On a robot's floor plate, a coil spring pushes a drive wheel's rocker down, and this upright anchors the cap that holds the spring from above. It is welded to the plate. The cap sits on its top, 48.6 mm above the plate, and is drawn down by an M10 screw that reaches 29 mm below that seat. The rocker's pad moves up and down round the upright through a 24 mm hole, swinging 3° each way about an axis 350 mm to the side. At the bottom of its travel the pad's far edge rests on the plate, and the rim of its hole is then as little as 0.6 mm above it. At the top of its travel the pad strikes the cap and pushes it up with 2.0 kN, 13.5 mm off the axis, while the spring adds 0.5 kN. The need is 300 a year.

The load is a pull with some bending, on a piece that must pass through a moving hole. Round bar does this: 18 mm S235, sawn to 48.6 mm. In the 24 mm hole it leaves 3 mm all round, enough for the pad's swing past the bar, but not past an ordinary weld at its foot.

An M10 thread runs 37 mm down from the top, so the screw's 29 mm never reaches its end. The drilled hole stops about 6 mm above the floor plate and leaves the foot solid for the weld.

If the foot were square, the pad would land on its weld. With the pad down, the rim of its hole is 2.2 mm from the bar and 0.6 mm above the plate, so a fillet may have a leg of 2.8 mm at most; the usual 3 mm throat has 4.2 mm. So the foot has a 4 mm chamfer at 45° all round, to be filled with weld that stands no more than 1 mm proud of the bar, which leaves 1.2 mm to the rim. Even if only the outer 2 mm fuse, that ring carries 27,000 / 363 + 2,500 / 101 = 99 MPa, which such a weld in S235 bears.

Beside the thread the section is a ring, 18 mm outside and 10 inside. Bending gives 2,000 × 13.5 / 518 = 52 MPa and the pull 2,500 / 176 = 14 MPa, 66 MPa together, well below the 225 of S235 at this thickness.

The model, in build123d:

```python
"""Spring post."""

import math
from typing import NamedTuple
from build123d import *

FLOOR_Z, FLOOR_T = 25, 8
FLOOR_TOP = FLOOR_Z + FLOOR_T
PLATE_T = 10
PIVOT_X = -215
PIVOT_Z = 58
ROCK = 3
SPRING_X = 135
SPRING_SEAT = 48
SPRING_POST = 18
SPRING_GUIDE = 29
SPRING_SCREW = (10, 110)
POST_BEVEL = 4  # round the foot, filled with weld that stands at most 1 proud of the bar, so that the lowered pad clears it
PITCH = {2: 0.4, 2.5: 0.45, 3: 0.5, 4: 0.7, 5: 0.8, 6: 1, 8: 1.25, 10: 1.5, 12: 1.75}
DOWN = (0, 0, -1)
BASE = (Align.CENTER, Align.CENTER, Align.MIN)


class Bore(NamedTuple):
    """A drilled hole. depth is that of the full diameter; thread is the tapped length, sink the countersink's diameter."""
    at: tuple
    along: tuple
    d: float
    depth: float
    thread: float = 0
    sink: float = 0
    reamed: bool = False


def tapped(at, along, m, length):
    return Bore(tuple(at), tuple(along), m, length + 2 * PITCH[m], length)


def tap_drill(m):
    return {2.5: 2.05, 8: 6.8, 12: 10.2}.get(m, round(m - PITCH[m], 2))


def broken(points):
    """A polygon's corners; one given as (r, z, c) is chamfered by c."""
    out = []
    for before, point, after in zip(points[-1:] + points[:-1], points, points[1:] + points[:1]):
        if len(point) == 2:
            out.append(point)
            continue
        for other in (before, after):
            share = point[2] / math.dist(point[:2], other[:2])
            out.append(tuple(p + (o - p) * share for p, o in zip(point[:2], other)))
    return out


def half_section(points):
    """The sketch of a round piece, from its (r, z) corners."""
    return Face(Wire.make_polygon([(r, 0, z) for r, z in broken(list(points))]))


def drill(bores):
    """Cuts the holes from the part that is being built."""
    tools = []
    for b in bores:
        r = (tap_drill(b.d) if b.thread else b.d) / 2
        mouth = [(b.sink / 2, -1), (b.sink / 2, 0), (b.d / 2, (b.sink - b.d) / 2)] if b.sink else [(b.d / 2, -0.5)]
        thread = [(b.d / 2, b.thread), (r, b.thread)] if b.thread else []
        tool = Solid.revolve(half_section([(0, mouth[0][1]), *mouth, *thread, (r, b.depth), (0, b.depth + 0.6 * r)]), 360, Axis.Z)
        tools.append(tool.moved(Plane(b.at, z_dir=b.along).location))
    add(tools, mode=Mode.SUBTRACT)


SWING = math.radians(ROCK)
SPRING_Z = PIVOT_Z + PLATE_T + (FLOOR_TOP - PIVOT_Z + (SPRING_X + SPRING_SEAT / 2 - PIVOT_X) * math.sin(SWING)) / math.cos(SWING)
BUMP_Z = PIVOT_Z + (SPRING_Z - PIVOT_Z) / math.cos(SWING) + (SPRING_X + SPRING_GUIDE / 2 - 1 - PIVOT_X) * math.tan(SWING)


def spring_post_bores():
    return [tapped((0, 0, BUMP_Z - FLOOR_TOP), DOWN, SPRING_SCREW[0], 37)]


with BuildPart() as post:
    Cylinder(SPRING_POST / 2, BUMP_Z - FLOOR_TOP, align=BASE)
    chamfer(post.edges().filter_by(GeomType.CIRCLE).sort_by(Axis.Z)[0], POST_BEVEL)
    drill(spring_post_bores())

result = post.part
```
